A plug-in box takes 60 A from a flat bus bar through this contact, which must grip both faces of the bar. Datum: the back face of the copper tongue that carries it, at the contact's middle.

- Tongue: 12.7 mm wide, 2 mm thick, inside the contact, with two M3 studs pointing back, 8.5 mm apart along the bar. It bends backward 10 mm from the middle.
- Bar: 3.2 x 22 mm, round-edged. Its near edge comes to 27 to 33 mm in front of datum, up to 1 mm off centre.
- Free depth in front: 62 mm.
- A steel spring presses on the outside of each side near the grip and supplies 28 N there on the bar. At the root its inner faces are 11.3 mm either side of centre.
- Wanted on a centred bar: 35 N or more a side.
- Fitted about twenty times, greased, never under load.
- 15,000 a year.

The spring supplies most of the force, so this piece can be chosen for conduction: hard-rolled copper strip, 17.5 x 1.5 mm, formed into a U on a multi-slide and silvered.

The root has a 13 mm flat for the tongue, two 3.2 mm stud holes and 2.5 mm inside radii. It is 21 mm across, inside the spring. The leaves lean in at 13 degrees to a throat 46 mm in front of datum, so the bar passes it by 13 to 19 mm.

The throat is bent to a 6 mm radius to part the leaves gently. Tips flared at 35 degrees leave a mouth of about 6.1 mm when the leaves are shut, which gathers a bar 1.4 mm off.

Each leaf has a stiffness of about 12 N/mm and is formed 0.8 degrees wider than it sits. A centred bar then bends it 0.8 mm, adding 10 N for 38 in all. With the bar 1 mm off, the root sees about 185 MPa against a yield of 250.

The model, in OpenSCAD:

```openscad
// Jaw. Its throat is silvered and greased. Origin: the middle of the root's underside.

$fn = 180;
eps = 0.01;

STRAP_W = 12.7;
JAW_W = 17.5;
JAW_T = 1.5;
JAW_ROOT_R = 2.5;
JAW_WALL = 2.2;
KNEE_R = 20;
JAW_TAPER = 13;
THROAT_R = 6;  // a long bend, which eases the leaves apart
THROAT_GAP = 0.4;  // off the bar, the spring shuts this until the leaves just meet
FLARE = 35;
FLARE_L = 3;
STUD_X = [-4.25, 4.25];  // from the jaw's middle; two studs clamp jaw and spring square on the tongue
STUD_HOLE = 3.2;
ROOT_FLAT = STRAP_W + 0.3;  // the tongue stays off the root's bends
JAW_INSIDE = ROOT_FLAT / 2 + JAW_ROOT_R;
JAW_CURVES = KNEE_R + THROAT_R + JAW_T;
JAW_LEAF = (JAW_INSIDE - JAW_CURVES * (1 - cos(JAW_TAPER)) - THROAT_GAP / 2) / sin(JAW_TAPER);

// each run: straight length, bend angle, inside radius of the bend
JAW_RUNS = [
    [ROOT_FLAT / 2, 90, JAW_ROOT_R],
    [JAW_WALL, JAW_TAPER, KNEE_R],
    [JAW_LEAF, -JAW_TAPER - FLARE, THROAT_R],
    [FLARE_L, 0, 0],
];

function along(way) = [cos(way), sin(way)];
function across(way) = [-sin(way), cos(way)];

// Stations [point, heading] on the strip's middle line, after the starting one.
function stations(runs, t, at, way, i = 0) =
    i == len(runs) ? [] :
    let (
        angle = runs[i][1],
        bend = at + runs[i][0] * along(way),
        r = sign(angle) * (runs[i][2] + t / 2),
        centre = bend + r * across(way),
        n = max(1, ceil(abs(angle) * $fn / 360)),
        run = angle == 0
            ? [[bend, way]]
            : [for (k = [0:n])
                  let (a = way + angle * k / n)
                  [centre - r * across(a), a]],
        last = run[len(run) - 1]
    )
    concat(run, stations(runs, t, last[0], last[1], i + 1));

// Side view of a bent strip that starts along +x with its underside at y = 0.
module strip_section(runs, t) {
    start = [0, t / 2];
    line = concat([[start, 0]], stations(runs, t, start, 0));
    polygon(concat(
        [for (s = line) s[0] - t / 2 * across(s[1])],
        [for (i = [len(line) - 1:-1:0]) line[i][0] + t / 2 * across(line[i][1])]
    ));
}

difference() {
    rotate([90, 0, 90])
        linear_extrude(height = JAW_W, center = true)
            union() {
                strip_section(JAW_RUNS, JAW_T);
                mirror([1, 0]) strip_section(JAW_RUNS, JAW_T);
            }
    for (x = STUD_X)
        translate([x, 0, -eps])
            cylinder(h = JAW_T + 2 * eps, d = STUD_HOLE);
}
```
